An upper side member of a cabinet frame joins the front and rear posts, 1,540.5 mm apart, and passes the pull of the lifting eyes into the posts; one piece serves both sides, 400 a year. From its front end, a middle post meets its underside from 253 to 313 mm, and its inner face meets a cross member at 273 mm and lifting beams, 60 mm wide and 40 mm high, at 338 and 1,478 mm, where a lift by two diagonal eyes pulls up with 7.9 kN at the front or 6.9 kN at the rear. M6 screws enter it from three sides: the roof's from above on its centreline at 48, 528, 1,013 and 1,518 mm, the side panel's from outside at 296 and 928.5 mm, 12 mm above its underside, and those of two pipe carriers from below on the centreline at 473 and 1,163 mm.

Both lifting beams lie close to a post, which keeps bending small. The rear one governs: its centre is 62.5 mm from the rear post, so the moment there is at most 6,900 N x 62.5 mm = 431 N m. S235 tube of 40 x 40 x 3 mm has a section modulus of about 4,760 mm³ and sees 91 MPa. Its height equals that of the lifting beams, so the roof lies flat on both.

Screws come from above, outside and below, and a closed tube leaves no access for nuts. The 3 mm walls are therefore tapped M6, three turns each. The roof's four threads go through the upper wall only and the carriers' two through the lower one. The panel's two go through the outer wall only. Carried on through the inner wall, the front one would span 293 to 299 mm there, touch the cross member, whose side lies at 293 mm, and cut into its weld. As the holes are drilled after welding, the same tube serves either side; the program draws the right rail, and with SIDE = -1 the left one.

The tube is sawn, welded into the frame, drilled and tapped from templates and powder-coated.

The model, in OpenSCAD:

```openscad
// Top rail.

$fn = 96;
eps = 0.01;

SIDE = 1;  // 1 for the right rail, -1 for the left: the same tube, drilled after welding

DEPTH = 1650;
BODY_H = 1400;
SKID_H = 90;
DECK_T = 2;
PAN = 7.5;  // depth of the folded walls and panels
TOP = SKID_H + BODY_H;
ROOF_Z = TOP - DECK_T;
// faces of the frame
FRONT_Y = 22;
BACK_Y = DEPTH - PAN;
// front edge of the side panels; screws from an upright edge
PANEL_Y = 331;
PANEL_EDGE = 27;
PANEL_MID = (PANEL_Y + DEPTH) / 2;
SCREW_YS = [PANEL_Y + PANEL_EDGE, PANEL_MID, DEPTH - PANEL_EDGE];
UPPER_ZS = [958, 1460];
ROOF_SCREW_YS = [110, 590, 1075, 1580];
TUBE = 40;
TUBE_WALL = 3;
TUBE_R = 5;
RAIL_Y = FRONT_Y + TUBE;
RAIL_L = BACK_Y - FRONT_Y - 2 * TUBE;
HEAD_Z = ROOF_Z - TUBE;
CORE_Y = 880;
LIMB_PITCH = 345;
LIMB_YS = [for (k = [-1:1]) CORE_Y + k * LIMB_PITCH];
CARRIER_YS = [LIMB_YS[0], LIMB_YS[2]];

// Holes that start at the points and run along +z turned by way.
module drill(d, points, way, depth) {
    for (point = points)
        translate(point)
            rotate(way)
                translate([0, 0, -eps])
                    cylinder(d = d, h = depth + 2 * eps);
}

module rounded_rect(w, h, r) {
    offset(r = r)
        square([w - 2 * r, h - 2 * r], center = true);
}

module box_tube(w, h, length, wall = TUBE_WALL, r = TUBE_R) {
    linear_extrude(height = length)
        difference() {
            rounded_rect(w, h, r);
            rounded_rect(w - 2 * wall, h - 2 * wall, r - wall);
        }
}

module rail() {
    difference() {
        rotate([-90, 0, 0])
            box_tube(TUBE, TUBE, RAIL_L);
        // outer wall only, clear of the cross member's weld
        drill(6, [for (i = [0, 1]) [SIDE * TUBE / 2, SCREW_YS[i] - RAIL_Y, UPPER_ZS[1] - HEAD_Z - TUBE / 2]],
              [0, -90 * SIDE, 0], TUBE_WALL);
        drill(6, [for (y = ROOF_SCREW_YS) [0, y - RAIL_Y, TUBE / 2]], [180, 0, 0], TUBE_WALL);
        drill(6, [for (y = CARRIER_YS) [0, y - RAIL_Y, -TUBE / 2]], [0, 0, 0], TUBE_WALL);
    }
}

rail();
```
